- Needed: 16,200 a year, 27 for each placement machine.
- Job: press cover film against a driven rubber tyre and roll along freely.
- Tyre: silicone, 28.8 mm across and 11 wide. This wheel's axle works 24 to 25 mm from the tyre's axis, on a sprung lever.
- Axle: a fixed steel pin, 3.0 mm diameter, between the lever's cheeks, which stand 11.6 mm apart at the pin.
- Load 3.7 N, up to 90 rpm, stop and go.
- No oil, since it would spoil the film's grip.
- Between the cheeks nothing else comes within 19 mm of the axle.
- Room air, 15 to 35 °C, any humidity.

At 16,200 a year this is a moulding. PA6 runs dry on a steel pin, and the load is slight: 3.7 N / (3 x 11 mm) = 0.11 MPa. The wheel therefore needs no bearing or separate bush.

The tyre's radius of 14.4 mm leaves 10 mm for this wheel, so it is 20 mm across. The rim is 10 mm wide and its edges stay on the 11 mm tyre. The hub is 11 mm long and keeps the wheel upright, with 0.6 mm of side play. The bore is 3.2 mm. Both gaps leave room for nylon that swells in damp air.

Rim, web and hub wall are all about 2 mm thick, so they cool evenly and the tread does not sink. The mould parts at the wheel's middle, with 0.5° of draft each way. That lowers the tread by only 0.04 mm at its edges.

The model, in CadQuery:

```python
"""Pinch wheel."""

import math
import cadquery as cq

DRAFT = 0.5
TAPER = math.tan(math.radians(DRAFT))
ROOT_R = 0.6  # moulded inside corners
BASE_W = 11
PINCH_R = 10
WHEEL_WEB, WHEEL_RIM = 2, 2


def wheel(half):
    """A moulded wheel, parted at its middle; half: its section above the parting."""
    return (
        cq.Workplane("XZ")
        .polyline(half + [(r, -z) for r, z in half[-2:0:-1]])
        .close()
        .revolve(360, (0, 0), (0, 1))
        .edges()
        .filter(lambda e: abs(abs(e.Center().z) - WHEEL_WEB / 2) < 1e-3)
        .fillet(ROOT_R)
    )


bore, hub, end, rim = 1.6, 3.5, BASE_W / 2, 5

result = wheel([
    (bore, 0),
    (bore + end * TAPER, end),
    (hub, end),
    (hub + 0.1, WHEEL_WEB / 2),
    (PINCH_R - WHEEL_RIM - 0.1, WHEEL_WEB / 2),
    (PINCH_R - WHEEL_RIM, rim),
    (PINCH_R - rim * TAPER, rim),
    (PINCH_R, 0),
])
```
